Background: the shaft of a 200 W servo motor carries rotor, brake hub and encoder in two ball bearings. Positions are in mm behind the mounting face.

- Output: plain, 14 h6, from −30, with an M5 thread 12 deep in its end. A seal lip runs on it between −2.5 and 2.5.
- Front bearing: bore 15, from 6.5 to 17.5, inner ring 21.4 across, held by a circlip in front.
- Rotor core with end rings: bore 16, from 27.5 to 63.5, pressed on.
- Brake hub: bore 14, from 71.7 to 80.7, with a 3 × 3 × 8 key and a circlip behind.
- Rear bearing: bore 12, from 100 to 108, circlip behind.
- Encoder hub: bore 8, against a shoulder at 114, drawn on by an M3 screw.
- Loads: 245 N across at −15, 74 N along, 1.91 N m; the brake passes 1.54 N m. Up to 5,000 rpm.
- 50,000 a year.

Everything but the key slides on from one end or the other, so the diameters fall both ways from a single 19 mm collar. The front bearing seats on one side of it and the rotor core on the other, and 19 mm stays below the bearing's 21.4 mm ring.

I turn it from 42CrMo4, harden it from the seal track to the rear journal, and grind the seats between centres in the countersinks of the two threaded ends. In 90° countersinks a 60° centre would ride on the edge of the thread and the seats wouldn't run true. So these are 60° cones, 8.1 mm wide over the M5 and 5.3 mm over the M3, and the centres bear on 3.1 mm and 2.3 mm of their slope. The M5 still reaches 12 mm deep, with 9.3 mm of full thread below its cone; the M3 keeps 6.5 mm. Reliefs 0.2 mm deep let the wheel run out at each shoulder.

The core's seat is a straight knurl ground to 16.06 mm for a 16 mm bore. The neck behind it is 15.8 mm, so the core passes freely, and its end is the brake hub's shoulder. The bearing journals are 0.01 mm over their bores.

Bending peaks in the relief under the front bearing's rear edge: 72 N × 88 mm on 14.6 mm gives about 21 MPa, low for this steel.

The model, in CadQuery:

```python
"""Shaft."""

from math import radians, tan
import cadquery as cq

LEAD_IN = 0.5
JOURNAL_FIT = 0.01  # m5, over the bearing's bore
H6 = 0.01  # output shaft under its size
SLIP = 0.02
PITCH = {2: 0.4, 2.5: 0.45, 3: 0.5, 5: 0.8}
DRILL_POINT = 118
CENTRE_POINT = 60  # the shaft is ground between centres in its end countersinks
DRILL_PAST = 3  # pitches of plain hole under a thread
FLANGE_T = 6.5
FRONT_BEARING = (15, 35, 11, 21.4)  # 6202: bore, outside, width, inner ring
FRONT_BEARING_AT = 6.5
RETAINER_AT = FRONT_BEARING_AT + FRONT_BEARING[2]
HOUSING_L = 89
REAR_AT = FLANGE_T + HOUSING_L
SHEET = 0.5
SHEETS = 64
STACK = SHEET * SHEETS
STACK_AT = 29.5
STACK_END = STACK_AT + STACK
CORE_BORE = 16
KNURL_D = 16.06
END_RING_T = 2
COLLAR_END = STACK_AT - END_RING_T
ROTOR_END = STACK_END + END_RING_T
BRAKE_SEAT = 4
REAR_BEARING = (12, 28, 8, 17.1)  # 6001
REAR_FLOAT = 0.5  # for the scatter of lengths and the growth of the warm housing
REAR_BEARING_AT = REAR_AT + BRAKE_SEAT + REAR_FLOAT
WAVE_AT = REAR_BEARING_AT + REAR_BEARING[2]
BRAKE_L = 16
BRAKE_AT = REAR_AT + BRAKE_SEAT - BRAKE_L
BRAKE_GAP = 0.15
ARMATURE_T = 2.3
SLEEVE_L = 7
DISC_T = SLEEVE_L - ARMATURE_T - BRAKE_GAP
DISC_AT = BRAKE_AT - SLEEVE_L
HUB_BORE = 14
HUB_L = 9
HUB_CLEAR = 0.35
HUB_AT = DISC_AT + DISC_T - HUB_CLEAR - HUB_L
KEY_W = 3
KEY_L = 8
KEY_SUNK = 1.8
KEY_AT = HUB_AT + HUB_L / 2
ENCODER_HUB_AT = 114
SHAFT_D, SHAFT_OUT, SHAFT_THREAD, SHAFT_SINK, SHAFT_EDGE = 14, 30, 12, 8.1, 0.3
JOURNAL_AT, SHAFT_COLLAR_D, NECK_D = 3.5, 19, 15.8
STUB_D, SHAFT_END, STUB_THREAD, STUB_SINK = 8, 124, 8.5, 5.3
RELIEF_W, RELIEF_DEPTH = 1.3, 0.2
CLIP_GROOVE = 1.1
CLIPS = {15: (14.3, 2.2, 3.6), 12: (11.5, 1.8, 3.3)}  # shaft: groove, back, lug
SNAP_ROOT = 13.5
SNAP_GROOVE = 1.3


def revolved(points):
    """A body turned about Z from (radius, z) points."""
    return cq.Workplane("XZ").polyline(points).close().revolve(360, (0, 0, 0), (0, 1, 0))


def ring(outside, bore, z, width):
    return cq.Workplane("XY", origin=(0, 0, z)).circle(outside / 2).circle(bore / 2).extrude(width)


def point_length(d):
    return d / 2 / tan(radians(DRILL_POINT / 2))


def tapped(d, depth, sink, end, way):
    """A blind threaded hole from z = end, with its centre countersink and the drill's point."""
    core = d - PITCH[d]
    drill_depth = depth + DRILL_PAST * PITCH[d]
    sink_depth = (sink - d) / 2 / tan(radians(CENTRE_POINT / 2))
    profile = [(0, 0), (sink / 2, 0), (d / 2, sink_depth), (d / 2, depth), (core / 2, depth),
               (core / 2, drill_depth), (0, drill_depth + point_length(core))]
    return revolved([(r, end + way * z) for r, z in profile])


SHAFT_SEATS = {  # ground: diameter, from, to
    "output": (SHAFT_D - H6, -SHAFT_OUT, JOURNAL_AT),
    "front journal": (FRONT_BEARING[0] + JOURNAL_FIT, JOURNAL_AT, RETAINER_AT),
    "knurl": (KNURL_D, COLLAR_END, ROTOR_END + 1),
    "brake hub": (HUB_BORE - SLIP, HUB_AT, REAR_BEARING_AT),
    "rear journal": (REAR_BEARING[0] + JOURNAL_FIT, REAR_BEARING_AT, ENCODER_HUB_AT),
    "encoder": (STUB_D - SLIP, ENCODER_HUB_AT, SHAFT_END)}
CLIP_GROOVES = [  # root diameter, from, width
    (CLIPS[15][0], FRONT_BEARING_AT - CLIP_GROOVE, CLIP_GROOVE), (SNAP_ROOT, HUB_AT + HUB_L, SNAP_GROOVE), (CLIPS[12][0], WAVE_AT, CLIP_GROOVE)]
SHAFT_GROOVES = CLIP_GROOVES + [(d - 2 * RELIEF_DEPTH, z, RELIEF_W) for d, z in [  # reliefs at the ground shoulders
    (SHAFT_D, JOURNAL_AT - RELIEF_W), (FRONT_BEARING[0], RETAINER_AT - RELIEF_W), (CORE_BORE, COLLAR_END),
    (HUB_BORE, HUB_AT), (REAR_BEARING[0], REAR_BEARING_AT), (STUB_D, ENCODER_HUB_AT)]]


def shaft_profile():
    """The front and the rear half, each from its end to the collar."""
    output, journal, core, hub, rear, stub = (d / 2 for d, _, _ in SHAFT_SEATS.values())
    collar, neck = SHAFT_COLLAR_D / 2, NECK_D / 2

    def step(r, z, way):
        return [(r - SHAFT_EDGE, z), (r, z + way * SHAFT_EDGE)]

    front = [*step(output, -SHAFT_OUT, 1), (output, JOURNAL_AT), (journal, JOURNAL_AT + LEAD_IN),
             (journal, RETAINER_AT), *step(collar, RETAINER_AT, 1)]
    back = [*step(stub, SHAFT_END, -1), (stub, ENCODER_HUB_AT), *step(rear, ENCODER_HUB_AT, -1), (rear, REAR_BEARING_AT),
            *step(hub, REAR_BEARING_AT, -1), (hub, HUB_AT), (neck, HUB_AT), (neck, ROTOR_END + 1.5), (core, ROTOR_END + 1),
            (core, COLLAR_END), *step(collar, COLLAR_END, -1)]
    return front, back


front, back = shaft_profile()
shaft = revolved([(0, -SHAFT_OUT), *front, *back[::-1], (0, SHAFT_END)])
for root, z, width in SHAFT_GROOVES:
    shaft = shaft.cut(ring(SHAFT_COLLAR_D, root, z, width))
shaft = shaft.cut(tapped(5, SHAFT_THREAD, SHAFT_SINK, -SHAFT_OUT, 1))
shaft = shaft.cut(tapped(3, STUB_THREAD, STUB_SINK, SHAFT_END, -1))
keyway = (
    cq.Workplane("YZ", origin=(HUB_BORE / 2 - KEY_SUNK, 0, KEY_AT))
    .slot2D(KEY_L, KEY_W, 90)
    .extrude(KEY_W)
)
shaft = shaft.cut(keyway)

result = shaft
```
